With the front of a fuse switch open, a fitter's hand comes near three live lower contacts. This part covers them and their terminals. Distances run down from the switch's middle, heights from the base's back, and x from the middle pole.

- Contacts at x 0 and ±65: jaws from 41.5 to 71 down, tips at height 71.
- Fuse blades, 6 thick, swing in from the front and reach 76 down. Fuse bodies reach 38.5 down.
- Base: rim at height 80. Pairs of 12 wide catches, undersides at height 58, at x ±30.3 (80 down, facing the middle pole) and ±34.7 (62 down, facing outward).
- Inside the base: floor at height 3, sides at x ±100.6, lower edge 131 down. Pedestals 20.5 high start 49 down. Walls between the poles, at x ±30.7 to ±34.3, rise to height 100 as far as 52 down, then to 77.2, and to 66.2 in the last 3 mm. Hinge housings fill the lower corners up to the rim, from x ±86.3 outward and from 88 down. Two gates, from x ±90.5 to the sides and about 50 to 54 down, rise to height 56.2 between the fuse bay and the hinge arms' room.
- Two hinge arms of the cover swing at x 90.5 to 99.6, 53 down and beyond. They need a wall between them and the contacts, and guidance when the cover is hooked on.
- A 12 mm finger must not pass.
- Removable with a screwdriver; air must circulate.
- Volume: 20,000 a year.

A thin insulating cover with hooks of its own suits injection moulding in PA6-GF30 V0, with walls of 2.5 mm.

A deck just under the rim covers the terminals. Three hoods reach from it down to the base's floor and close the contacts off from the fuse bay. Their fronts stand 39.5 mm from the middle at the floor, at least 1 mm clear of the fuse bodies when the switch is shut. Before the jaws they are thinned to 1.2 mm, which leaves 0.2 mm to the copper at the jaws' tips, where the draft brings them closest.

Each blade has a slot 8 mm wide at the deck: 1 mm free on each side there, and too narrow for a 12 mm finger. The finger's tip is not kept out: on the standard test finger it tapers to 4 mm, enters the slot from the fuse bay and touches the jaws, less than 2 mm behind the hood's front. No slot that passes a 6 mm blade can stop it, so the deck carries a warning beside each slot to cut the feed before a hand goes in. It is a triangle with a flash, 14 mm wide and moulded 0.5 mm deep, which leaves 2 mm of deck. Below it the words FEED OFF FIRST are pad-printed in black, 3 mm high. The warning keeps nothing out: while the feed is on, the jaws stay live and within the tip's reach. Small vents in the hoods let air in.

Skirts hang beside the hinge arms down to height 44 and part them from the upper part of the outer contacts. Below that no wall fits, as the contacts' springs reach x 90, 0.5 mm short of the arms. The arms are plastic, and their slots, less than 12 mm wide below the bevel, are too narrow for the whole finger. Its tapered tip enters them from the front, but jams before it gets to the skirts' lower edge, over 30 mm deep. Toward the fuse bay, where the tip could touch the springs, the base's gates shut the slots up to height 56.2. The upper edges of the arm slots have a 2 mm bevel that centres the cover.

Four snap hooks engage the base's catches. Their barbs have a ramp, so a screwdriver in a pry notch lifts the shield out.

CAD program (CadQuery, mm):

```python
"""Lower shield. x runs across the poles, z forward from the base's back, and y up from the switch's middle, so that places below it have a negative y."""

from math import radians, tan
import cadquery as cq

DRAFT = 0.5
WALL = 2.5
PLAY = 0.3
SLOPE = tan(radians(DRAFT))
PITCH = 65
POLES, ENDS = (-PITCH, 0, PITCH), (-1, 1)
HALF_W, BASE_Y, RIM = 105, -131, 80
FLOOR, SIDE_IN = 3, 100.6  # height of the base's floor, and the inside of its sides
PHASE_X = (30.7, 34.3)
PHASE_Y = 64
PEDESTAL_Y, PEDESTAL_TOP = 49, 20.5
CHANNEL_WALL = 86.3
BRIDGE_END = -88
SLOT_BEVEL = 2
HOOK_T, HOOK_W, BARB, BARB_RAMP, HOOK_TIP, HOOK_OFFSET, CATCH_Z = 2, 12, 1.5, 1, 3, 2, 58
CATCHES = [(30.3, -80, -1), (34.7, -62, 1)]  # on the base's walls: x, y, facing
DECK_Z, DECK_START, LIP_Z, PRY_NOTCH = (77.2, 79.7), 50, 66.5, (3, 5)
HOOD_Y, HOOD_TOP, HOOD_HALF, HOOD_EAVES = 39.5, 16, 24.5, 52  # the longest NH2 body, 75, swings in between the hoods
HOOD_BROW, HOOD_LIP, JAW_ROOM_HALF, JAW_ROOM_TOP = 10, 1.2, 11, 72  # the hood's front is thinner before the jaws
HOOD_VENT_X, HOOD_VENT_Z = (12.5, 15.5), (46, 68)
BLADE_SLOT, BLADE_SLOT_Z, BLADE_SLOT_END = 8, 38, 84
SKIRT_X, SKIRT_Z = 89.7, 44  # walls between the hinge arms and the lower contacts
SIGN_AT, SIGN_DEPTH = (14, -69), 0.5  # middle of the live sign's foot, across from its pole; FEED OFF FIRST is printed below
SIGN = [(-7, 0), (7, 0), (0, 12)]
FLASH = [(1.2, 8.5), (-2.4, 4.4), (-0.4, 4.4), (-1.2, 1.5), (2.4, 5.6), (0.4, 5.6)]
EDGE = -BASE_Y - RIM * SLOPE


def about(middle, half):
    return middle - half, middle + half


def at_end(end, span):
    return end * span[0], end * span[1]


def block(x, y, z):
    """A block that has its size at z[0] and narrows by the draft towards z[1]."""
    origin = (sum(x) / 2, sum(y) / 2, z[0])
    plane = cq.Plane(origin, (1, 0, 0), (0, 0, 1 if z[1] > z[0] else -1))
    return (
        cq.Workplane(plane)
        .rect(abs(x[1] - x[0]), abs(y[1] - y[0]))
        .extrude(abs(z[1] - z[0]), taper=DRAFT)
    )


def hook(x, y, facing):
    """A snap arm that hangs from the deck, whose barb points to facing and catches at CATCH_Z."""
    length = DECK_Z[1] - CATCH_Z
    crest = length + BARB_RAMP
    tip = crest + HOOK_TIP
    profile = [(-HOOK_T, 0), (0, 0), (length * SLOPE, length), (BARB, crest), (BARB - 0.1, crest + 0.5),
               (0, tip), (2 * tip * SLOPE - HOOK_T, tip)]
    return (
        cq.Workplane("XZ", origin=(x, y, DECK_Z[1]))
        .polyline([(facing * px, -pz) for px, pz in profile])
        .close()
        .extrude(HOOK_W, both=True)
        .intersect(block(about(x, 2 * HOOK_T), about(y, HOOK_W / 2), (DECK_Z[1], DECK_Z[1] - tip)))
    )


def hook_window(x, y, facing):
    """The room under a barb, through which the mould forms it."""
    length = DECK_Z[1] - CATCH_Z + BARB_RAMP
    return block((x, x + facing * max(3, length / 8)), about(y, HOOK_W / 2), (DECK_Z[1], DECK_Z[1] - length))


def shield_form(inset):
    """Three hoods, an apron and the deck as a solid body, or, with an inset, the room behind them."""
    across = about(0, HALF_W + inset)
    front = -(HOOD_Y + inset)
    section = (
        cq.Workplane("XZ")
        .polyline([(HOOD_HALF, 0), (HOOD_HALF - 0.5, HOOD_EAVES), (HOOD_TOP, DECK_Z[1]),
                   (-HOOD_TOP, DECK_Z[1]), (0.5 - HOOD_HALF, HOOD_EAVES), (-HOOD_HALF, 0)])
        .close()
    )
    if inset:
        section = section.offset2D(-inset, "intersection")
    brow = (
        cq.Workplane("YZ", origin=(0, front, DECK_Z[1]))
        .polyline([(0, -HOOD_BROW), (WALL, 0), (-WALL, 0)])
        .close()
        .extrude(HALF_W, both=True)
    )
    hood = (
        section.extrude(DECK_START + 2 * WALL)
        .edges("|Y and >Z")
        .fillet(2 * WALL - inset)
        .intersect(block(across, (front, -BLADE_SLOT_END), (FLOOR, RIM)))
        .cut(brow)
    )
    form = block(across, (-DECK_START - inset, BASE_Y - WALL - inset), (FLOOR, DECK_Z[1] - inset))
    for x in POLES:
        form = form.union(hood.translate((x, 0, 0)))
    return form


def hood_vents():
    return (
        cq.Workplane("XZ", origin=(0, WALL - HOOD_Y, 0))
        .pushPoints([(x + side * sum(HOOD_VENT_X) / 2, sum(HOOD_VENT_Z) / 2) for x in POLES for side in ENDS])
        .rect(HOOD_VENT_X[1] - HOOD_VENT_X[0], HOOD_VENT_Z[1] - HOOD_VENT_Z[0])
        .extrude(3 * WALL, taper=DRAFT)
    )


def live_sign(x):
    """A triangle beside a blade slot, sunk into the deck round a flash that is left standing."""
    return (
        cq.Workplane("XY", origin=(x + SIGN_AT[0], SIGN_AT[1], DECK_Z[1]))
        .polyline(SIGN)
        .close()
        .polyline(FLASH)
        .close()
        .extrude(-SIGN_DEPTH)
    )


def shield():
    """Walls three contacts off from the fuse bay; the hoods stand on the base's floor and the apron on its pedestal."""
    across = about(0, HALF_W)
    plate = (
        shield_form(0)
        .cut(shield_form(WALL))
        .union(block(across, about(-EDGE, WALL), (DECK_Z[1], LIP_Z)))
        .intersect(block(about(0, SIDE_IN + PLAY), (0, -EDGE), (DECK_Z[1], 0)))
        .cut(block(across, (PLAY - PEDESTAL_Y, -EDGE), (0, PEDESTAL_TOP)))
    )

    # Slots for the three blades, and two pry notches
    for x in POLES:
        plate = plate.cut(block(about(x, BLADE_SLOT / 2), (1 - HOOD_Y, -BLADE_SLOT_END), (DECK_Z[1], BLADE_SLOT_Z)))
    for x in POLES[::2]:
        plate = plate.cut(block(about(x, PRY_NOTCH[0] / 2), about(-EDGE, PRY_NOTCH[1]), (DECK_Z[1], DECK_Z[1] - PRY_NOTCH[1])))
    plate = plate.cut(hood_vents())

    for x in POLES:
        plate = plate.cut(block(about(x, JAW_ROOM_HALF), (-HOOD_Y - HOOD_LIP, -DECK_START), (FLOOR, JAW_ROOM_TOP)))
        plate = plate.cut(live_sign(x))
    for side in ENDS:
        plate = plate.cut(block(at_end(side, (PHASE_X[0] - PLAY, PHASE_X[1] + PLAY)), (-DECK_START - 2 * WALL, PHASE_Y + PLAY), (0, RIM)))

    hooks = [(side * (x + facing * HOOK_OFFSET), y, -side * facing) for x, y, facing in CATCHES for side in ENDS]
    for place in hooks:
        plate = plate.cut(hook_window(*place))
    for place in hooks:
        plate = plate.union(hook(*place))
    return plate


def arm_slots():
    """The slots of both hinge arms, with a bevel that centres the cover as it is hooked on."""
    return (
        cq.Workplane("XZ", origin=(0, 1 - DECK_START, 0))
        .polyline([(SKIRT_X + 2 * PLAY, PEDESTAL_TOP - WALL), (HALF_W, PEDESTAL_TOP - WALL), (HALF_W, DECK_Z[1]),
                   (SKIRT_X - SLOT_BEVEL, DECK_Z[1]), (SKIRT_X, DECK_Z[1] - SLOT_BEVEL)])
        .close()
        .extrude(WALL - BRIDGE_END - DECK_START)
        .mirror("YZ", union=True)
    )


lower = shield()
for side in ENDS:
    lower = lower.union(block(at_end(side, (SKIRT_X - WALL, SKIRT_X + 1)), (BRIDGE_END - 1, -DECK_START - 1), (DECK_Z[1], SKIRT_Z)))
    lower = lower.cut(block(at_end(side, (CHANNEL_WALL, HALF_W)), (BASE_Y, BRIDGE_END), (SKIRT_Z, RIM)))

result = lower.cut(arm_slots())
```
